- Running surface of a 4.5-inch robot drive wheel, 114.3 mm across; must never need air. 10,000 a year.
- Sits on a steel ring, 92 mm outside and 45 mm wide. Datum: the ring's mid-width. The ring has three grooves, 4 mm wide and 0.8 mm deep, at -13, 0 and 13 mm.
- Side covers are fitted later against the ring's faces at ±22.5 mm. Their flanges are 93 mm across and 2.5 mm thick, and must seat firmly on the steel.
- Fork plates stand 88 mm apart.
- Loads: 1,470 N on the floor, 300 N sideways, 210 N of traction at 12 N m.
- Speed up to 1.8 m/s on tiles, carpet and wet floors.
- Air from -10 to 50 °C; the ring may reach about 90 °C.

Never needing air means solid rubber. Natural rubber grips wet tile better than a hard polyurethane and bonds well to steel that is cleaned and coated with a bonding agent, so it is vulcanised onto the ring. It flows into the three grooves and is keyed there. The bond is lightly loaded, though the floor's forces reach it mainly above the contact patch: 12 N m is 261 N at the ring's surface, which with 300 N sideways makes 398 N. Over a patch taken as only 20 mm long and 45 mm wide that is about 0.44 MPa, and a sound bond tears at several MPa.

The rubber is 11.1 mm thick and 47 mm wide, with a flat crown about 44 mm wide to spread the load. How far it flattens under 1,470 N, and how it ages at 90 °C, are to be tested.

At the sides the beads start at radius 46.8, 0.3 mm outside the cover flanges. Inside that radius the rubber is level with the ring's faces, so the flanges seat on the steel.

The tread has four rows of 20 blocks with grooves 1 mm deep. They give water somewhere to go, and being shallow they leave the blocks stiff. The block walls have 15° of draft, so the tread segments pull out cleanly. The mould's seam lies in the middle groove, off the floor.

The part in FreeCAD (millimetres):

```python
"""Tyre."""

import math
import FreeCAD as App
import Part
from FreeCAD import Vector

TYRE_D, TYRE_W, TREAD_W, BEAD_W = 114.3, 47, 46, 45.4
SHOULDER_R, BEAD_GAP = 0.8, 0.3
BLOCKS, BLOCK_L, ROW_PITCH, TREAD_SLANT = 20, 15, 12.3, 9
GROOVE_W, GROOVE_DEPTH, BLOCK_CORNER, BLOCK_DRAFT = 2.8, 1, 1.2, 15
SEAM_W, SEAM_H = 0.5, 0.3
TYRE_R = TYRE_D / 2
RING_OD = 92
RING_L = 45
BOND_GROOVES, BOND_W, BOND_DEPTH = (-13, 0, 13), 4, 0.8  # key the rubber to the rim
RING_END = RING_L / 2
FLANGE_D = 93
X_AXIS, Z_AXIS = Vector(1, 0, 0), Vector(0, 0, 1)


def outline(points, x, grow=0):
    """A wire at x round the (y, z) corners, which are rounded; grow moves its sides outwards."""
    corners = [Vector(x, y, z) for y, z in points]
    radius = BLOCK_CORNER + grow
    arcs = []
    for i, corner in enumerate(corners):
        back = (corners[i - 1] - corner).normalize()
        ahead = (corners[(i + 1) % len(corners)] - corner).normalize()
        centre = corner + (back + ahead) * (BLOCK_CORNER / back.cross(ahead).Length)
        first, last = X_AXIS.cross(back), ahead.cross(X_AXIS)
        middle = (first + last).normalize()
        arcs.append([centre + way * radius for way in (first, middle, last)])
    edges = []
    for i, arc in enumerate(arcs):
        edges.append(Part.LineSegment(arcs[i - 1][2], arc[0]).toShape())
        edges.append(Part.Arc(*arc).toShape())
    return Part.Wire(edges)


def rim_points():
    """The ring's outside from -z to +z, with the grooves that the rubber keys into."""
    r, floor = RING_OD / 2, RING_OD / 2 - BOND_DEPTH
    grooves = [p for z in BOND_GROOVES for p in ((r, z - BOND_W / 2), (floor, z - BOND_W / 2), (floor, z + BOND_W / 2), (r, z + BOND_W / 2))]
    return [(r, -RING_END), *grooves, (r, RING_END)]


def tyre_section():
    """The tyre without its grooves: a flat crown, slightly bulged walls, and beads that stand round the covers' flanges."""
    bead = FLANGE_D / 2 + BEAD_GAP
    inside = [(bead, -BEAD_W / 2), (bead, -RING_END), *rim_points(), (bead, RING_END), (bead, BEAD_W / 2)]
    edges = Part.makePolygon([Vector(r, 0, z) for r, z in inside]).Edges
    walls, crown = [], []
    for side in (1, -1):
        start = Vector(bead, 0, side * BEAD_W / 2)
        bulge = Vector((bead + TYRE_R) / 2, 0, side * TYRE_W / 2)
        wall = Part.Circle(start, bulge, Vector(TYRE_R, 0, side * TREAD_W / 2))
        # the shoulder's arc touches the wall and the crown
        x = TYRE_R - SHOULDER_R
        rise = math.sqrt((wall.Radius - SHOULDER_R) ** 2 - (x - wall.Center.x) ** 2)
        centre = Vector(x, 0, wall.Center.z + side * rise)
        out = (centre - wall.Center).normalize()
        wall_end = centre + out * SHOULDER_R
        shoulder_mid = centre + (out + X_AXIS).normalize() * SHOULDER_R
        crown_end = Vector(TYRE_R, 0, centre.z)
        walls.append([Part.Arc(start, bulge, wall_end).toShape(), Part.Arc(wall_end, shoulder_mid, crown_end).toShape()])
        crown.append(crown_end)
    upper, lower = walls
    return Part.Face(Part.Wire([*edges, *upper, Part.LineSegment(*crown).toShape(), *reversed(lower)]))


def tread_block(row):
    """A block of the row that lies so many row pitches from the middle; the outer rows run out over the shoulder."""
    lean = math.tan(math.radians(TREAD_SLANT))
    middle, half_w, half_l = row * ROW_PITCH, (ROW_PITCH - GROOVE_W) / 2, BLOCK_L / 2
    low, high = middle - half_w - GROOVE_W * (row < -1), middle + half_w + GROOVE_W * (row > 1)
    corners = [(end * half_l - (z - middle) * lean, z) for end, z in ((-1, low), (1, low), (1, high), (-1, high))]
    top, depth = TYRE_R + 0.3, 2.4
    grow = depth * math.tan(math.radians(BLOCK_DRAFT))
    block = Part.makeLoft([outline(corners, top), outline(corners, top - depth, grow)], True, True)
    return block.rotated(Vector(), Z_AXIS, -math.degrees(middle * lean / TYRE_R))


def tread_grooves():
    """The net of grooves between the blocks; the mould's seam runs round the middle one."""
    floor, top, edge, seam = TYRE_R - GROOVE_DEPTH, TYRE_R + 0.2, TYRE_W / 2 + 0.5, SEAM_W / 2
    blocks = [tread_block(row) for row in (-1.5, -0.5, 0.5, 1.5)]
    points = [(floor, -edge), (top, -edge), (top, edge), (floor, edge), (floor, seam), (floor + SEAM_H, seam), (floor + SEAM_H, -seam), (floor, -seam), (floor, -edge)]
    section = Part.Face(Part.makePolygon([Vector(r, 0, z) for r, z in points]))
    grooves = section.revolve(Vector(), Z_AXIS, 360)
    return grooves.cut([block.rotated(Vector(), Z_AXIS, i * 360 / BLOCKS) for i in range(BLOCKS) for block in blocks])


grooves = tread_grooves()
tyre = tyre_section().revolve(Vector(), Z_AXIS, 360)

result = tyre.cut(grooves).removeSplitter()
Part.show(result)
```
